If the robot gets stuck in a culvert, this eye is how it comes out. It stands upright on the middle of the rear cross beam and takes a 20 mm sling.

Measure from the beam's rear face, which is 50 mm high. The centre of the sling's hole is 163 mm behind it, level with the beam's centre. Two 6 mm gussets lie flush on the beam's top and bottom walls, 50 mm apart. They are welded along the eye's upper and lower edges as far as 123 mm behind the beam. The eye must end within 210 mm, where the tracks end.

The pull is 10 kN, straight back or up to 30° to either side. The eye is wet with sewage all its life. We need 20 a year.

A straight pull is easy; the 30° one decides the thickness. It puts 5 kN sideways on the plate, and the sling bears on the rear of the hole, 58 mm beyond the end of the gussets. That is 290 N·m.

With 15 mm plate, 50 mm high, the bending stress is 155 MPa. The 8.7 kN of straight pull adds 12 MPa. Stainless 304 yields at about 210 MPa, so it holds, while 12 mm plate would reach about 255 MPa.

The shank is 50 mm high so that its edges meet both gussets. The head has a 35 mm radius round a 36 mm hole, which leaves 17 mm of plate all round and room to thread the 20 mm sling. It ends 198 mm behind the beam. The outline is flat, so one laser cut makes the blank. The laser leaves its edges sharp, and the sling bends over those of the hole and the head under load and can be cut. So they are milled to a 5 mm radius on both faces before the eye is welded in. The rounding starts 15 mm behind the gussets, so the section that bends most keeps its full 15 by 50 mm; the shank between the gussets stays as cut.

The model, in build123d:

```python
"""Tow eye, seen from the side: x runs to the robot's tail, y up.

The beam's rear face is at x = 222, and the beam's centre at y = 122.
"""

from build123d import *

BEAM = 50
BEAMS = [(-185, 95), (197, 122)]  # front and rear
TOW_EYE, TOW_R, TOW_HOLE, TOW_T = (385, BEAMS[1][1]), 35, 36, 15
TOW_EDGE = 5  # radius on the edges that the sling bends over


def holes(points, d):
    """Round holes in the sketch that is being drawn."""
    with Locations(*points):
        Circle(d / 2, mode=Mode.SUBTRACT)


with BuildPart() as p:
    with BuildSketch():
        with Locations(TOW_EYE):
            Circle(TOW_R)
        holes([TOW_EYE], TOW_HOLE)
    extrude(amount=TOW_T)
    fillet(p.edges().filter_by(GeomType.CIRCLE), TOW_EDGE)
    with BuildSketch():  # the shank keeps its square edges for the gussets' welds, and ends within the head's ring
        with Locations(TOW_EYE):
            Rectangle(TOW_EYE[0] - BEAMS[1][0] - BEAM / 2, BEAM, align=(Align.MAX, Align.CENTER))
        holes([TOW_EYE], TOW_R + TOW_HOLE / 2)
    extrude(amount=TOW_T)

result = p.part
```
